Motor and pump of a steering ram have separate shafts, and this piece passes up to 0.8 N m between them in both directions at up to 3,400 rpm. Each shaft ends in a tang 3 mm thick and 5 mm long, made by two flats on the round shaft, the motor's 8 mm wide and the pump's 5 mm; the tang ends face each other 3.0 mm apart, and their axes may lie slightly out of line. The room is 16 mm in diameter and reaches 6.5 mm from the pump tang's end toward the pump and 9.5 mm toward the motor. It is greased and free of oil pressure, a fitter must be able to push the motor on without seeing the tangs, and 1,000 are needed a year.

Two slots at right angles let the disc slide on each tang, so a small offset between the shafts doesn't load their bearings.

The disc is turned from C45, 15 mm in diameter and 12 mm long. In the 16 mm room it can't drop far, so the motor's tang finds its slot where the disc lies. Both slots' mouths are chamfered 0.7 mm for the same reason.

The slots are 3.1 mm wide, 0.1 mm more than the tangs, and 4.7 mm deep. A 2.6 mm web remains between them. With the tang ends 3.0 mm apart, that leaves 0.2 mm of float on each side, so the motor never pushes on the pump's gear.

The pump's narrower tang sets the pressure. At 0.8 N m its edges press on the slot with less than 100 MPa, which C45 carries without hardening.

CAD program (CadQuery, mm):

```python
"""Coupling. z = 0 is its end toward the motor; the pump tang's end lies at z = 7.5."""

import cadquery as cq

LEAD = 0.4
COUPLING_D = 15
COUPLING_L = 12
SLOT_W = 3.1
SLOT_DEEP = 4.7
SLOT_LEAD = 0.7


def both_sides(corners):
    return [*corners, *[(-x, y) for x, y in reversed(corners)]]


coupling = cq.Workplane("XY").circle(COUPLING_D / 2).extrude(COUPLING_L).edges("%CIRCLE").chamfer(LEAD)

for end in (cq.Plane.named("XZ"), cq.Plane(origin=(0, 0, COUPLING_L), xDir=(0, 1, 0), normal=(-1, 0, 0))):
    slot = (
        cq.Workplane(end)
        .polyline(both_sides([(SLOT_W / 2 + SLOT_LEAD, 0), (SLOT_W / 2, SLOT_LEAD), (SLOT_W / 2, SLOT_DEEP)]))
        .close()
        .extrude(COUPLING_D, both=True)
    )
    coupling = coupling.cut(slot)

result = coupling
```
